The rear of a small three-wheeled robot rests on this wheel. Its axle is fixed square to the chassis and can't swivel, so in every turn the wheel is dragged sideways over a smooth, dry classroom floor. It carries about 1.4 N, and the less it resists, the better the robot turns.

The axle runs 17 mm above the floor. The wheel turns on a brass sleeve, 6.5 mm in diameter and 7.7 mm long, held between a washer and a screw head. On one side a battery slides past when it is changed: its face is 3.4 mm from the wheel's middle plane, and its lower edge, rounded by 2.2 mm, lies 5 mm above the axle. No lubricant. 3,000 a year.

Sideways skidding decides the material. Acetal slides easily on a floor and on brass, and needs no tyre, which would only add grip.

The axle's height makes the wheel 34 mm across. The tread is 6 mm wide, so while the wheel stands upright its side stays 0.2 mm clear of the battery even with the end play taken up. The bore's 0.25 mm of play on the sleeve lets the rim lean about 0.6 mm, which can bring it some 0.2 mm into the battery's path. The battery then meets the tread's 1 mm rounded edge and pushes the wheel upright. The hub is wider, 7.3 mm, for a steady bearing with 0.4 mm of end play. At 10.5 mm across its ends it passes under the battery's rounded edge.

I mould it with the parting line in the middle of the tread. Each half of the tread falls away at 5°, which gives draft and leaves a narrow crown to touch the floor. Both sides are dished to a 2.4 mm web, but the rim as drawn is still 4.2 mm thick at its heart. Cooling time goes with the square of the thickness, so the rim takes about three times as long as the web and is likely to sink or hold voids. Before the mould is cut, the dish must be made 29 mm across at the web and 30 mm at its mouth, instead of 26 and 30.6 mm; that leaves 3.4 mm at the thickest, about as much as at the hub's root. The 6.75 mm bore has a lead-in at both ends.

CAD program (build123d, mm):

```python
"""Tail wheel."""

import math
from build123d import *

DRAFT = 1
WALL = 2
LEAD_IN = 0.3
PULLEY_W = 7.3
HUB_D = 10.5
BORE = 6.75  # runs on the 6.5 mm sleeve
TAIL_D, TAIL_TREAD, TAIL_WEB, TAIL_DISH_D, TAIL_RIM_D = 34, 6, 2.4, 26, 30.6


def slope(height, angle=DRAFT):
    return height * math.tan(math.radians(angle))


hub, web, tread = PULLEY_W / 2, TAIL_WEB / 2, TAIL_TREAD / 2
with BuildPart() as wheel:
    with BuildSketch(Plane.XZ) as section:
        Polygon((BORE / 2, 0), (TAIL_D / 2, 0), (TAIL_D / 2 - slope(tread, 5), tread), (TAIL_RIM_D / 2, tread), (TAIL_DISH_D / 2, web),
                (HUB_D / 2 + slope(hub - web, 10), web), (HUB_D / 2, hub), (BORE / 2 + LEAD_IN, hub), (BORE / 2, hub - LEAD_IN), align=None)
        fillet(section.vertices().filter_by(lambda v: abs(v.Y - web) < 0.01 or abs(v.Y - tread) < 0.01), WALL / 2)
        mirror(about=Plane.XZ)
    revolve(axis=Axis.Z)

result = wheel.part
```
